- One of two lengthwise bars that carry a robot's tote rack. Datum: middle of its top face; y along the bar.
- It stands on two posts at y = ±210, each with an M8 flat-head bolt from above.
- Rack uprights stand against its ends, their faces 860 mm apart. An M8 screw enters each end, 15 below the top.
- Each upright brings up to 350 N down, at y = ±445.
- A foot block on top is bolted down with M8 at y = ±399.
- A shelf lies on top: M6 at y = ±28, ±228 and ±284.
- A cover plate, 4.76 thick, lies between the bar and the posts; M5 screws from below hold its ends to the bar at y = ±365.
- 100 a year; weight counts.

The load at each end hangs 235 mm outside its post, so each post's section sees 350 x 0.235 = 82 N m. A slotted profile would give the many screws little to hold; solid bar takes threads anywhere. I saw 25.4 x 31.75 flat bar in 6061-T6 to 860 mm and stand it on its narrow side. At the weakest place, through the post's hole and countersink, the modulus is about 2,400 mm³: 34 MPa, far below yield even with a threefold bump.

Between the posts, thirteen 18 mm holes are drilled across at mid-height, where bending needs the metal least. They skip y = ±28, where the shelf's threads go down.

The end threads are 20 deep and the foot block's 17. Their drill holes come close near y = 403 but don't meet. The top stays flush: the post bolts are countersunk. Threads are masked for anodising.

The model, in FreeCAD:

```python
"""Sill. Flat bar under the lowest deck: its ends overhang the posts and carry the whole rack.
z = 0 is the axis of the end screws, 15 below the top face."""

import FreeCAD as App
import Part
from FreeCAD import Vector

PITCH = {3: 0.5, 4: 0.7, 5: 0.8, 6: 1.0, 8: 1.25}
CLEAR = {3: 3.4, 4: 4.5, 5: 5.5, 6: 6.6, 8: 9.0}
TAP_DRILL = {3: 2.5, 4: 3.3, 5: 4.2, 6: 5.0, 8: 6.8}
SINK = {3: 6.72, 4: 8.96, 5: 11.2, 8: 17.92}  # ISO 10642 heads
SIDES = (-1, 1)
POST_Y = 210
SILL = (25.4, 31.75)
SILL_DROP = 1.75
SILL_BORE, SILL_BORES = 18, [0, *(s * (54 + 26 * k) for s in SIDES for k in range(6))]  # lightening, between the posts
TOP_SCREW_Y = 365
TOP_THREAD = 13
PROFILE = 30
RACK_X = 45
RACK_Y = 445
SPINE_L, SPINE_THREAD = 2 * RACK_Y - PROFILE, 20
GUSSET_BOLT_Y = 31
GUSSET_THREAD = 17
TOTE_PITCH = 256
BAYS = [-TOTE_PITCH, 0, TOTE_PITCH]
SILL_THREAD = 14
SCALE_SCREWS = 56


def blind_threads(places, d, depth):
    """Tapped holes that go down from the places; the drill runs three pitches further."""
    tools = []
    for point, way in places:
        tools.append(Part.makeCylinder(d / 2, depth, Vector(*point), -Vector(*way)))
        tools.append(Part.makeCylinder(TAP_DRILL[d] / 2, depth + 3 * PITCH[d], Vector(*point), -Vector(*way)))
    return tools


def countersinks(points, d):
    r, sink_r = CLEAR[d] / 2, SINK[d] / 2
    tools = []
    for point in points:
        tools.append(Part.makeCylinder(r, SILL[1] + 1, Vector(*point), Vector(*DOWN)))
        tools.append(Part.makeCone(sink_r, r, sink_r - r, Vector(*point), Vector(*DOWN)))
    return tools


def grid(du, dv, middle=(0, 0)):
    return [(middle[0] + a * du / 2, middle[1] + b * dv / 2) for a in SIDES for b in SIDES]


def moved(spots, by):
    return [(u + by[0], v + by[1]) for u, v in spots]


UP = (0, 0, 1)
DOWN = (0, 0, -1)
SCALE_HOLES = grid(2 * RACK_X, SCALE_SCREWS)
DECK_SCREWS = sorted(p for y in BAYS for p in moved(SCALE_HOLES, (0, y)))

sill = Part.makeBox(SILL[0], SPINE_L, SILL[1], Vector(-SILL[0] / 2, -SPINE_L / 2, PROFILE / 2 - SILL[1]))
sill = sill.cut(countersinks([(0, s * POST_Y, PROFILE / 2) for s in SIDES], 8))
sill = sill.cut(blind_threads([((0, s * SPINE_L / 2, 0), (0, s, 0)) for s in SIDES], 8, SPINE_THREAD))
sill = sill.cut(blind_threads([((0, s * (SPINE_L / 2 - GUSSET_BOLT_Y), PROFILE / 2), UP) for s in SIDES], 8, GUSSET_THREAD))
sill = sill.cut(blind_threads([((0, y, PROFILE / 2), UP) for x, y in DECK_SCREWS if x > 0], 6, SILL_THREAD))
sill = sill.cut(blind_threads([((0, s * TOP_SCREW_Y, PROFILE / 2 - SILL[1]), DOWN) for s in SIDES], 5, TOP_THREAD))
sill = sill.cut([
    Part.makeCylinder(SILL_BORE / 2, SILL[0] + 2, Vector(-SILL[0] / 2 - 1, y, -SILL_DROP / 2), Vector(1, 0, 0))
    for y in SILL_BORES
])

result = sill.removeSplitter()
Part.show(result)
```
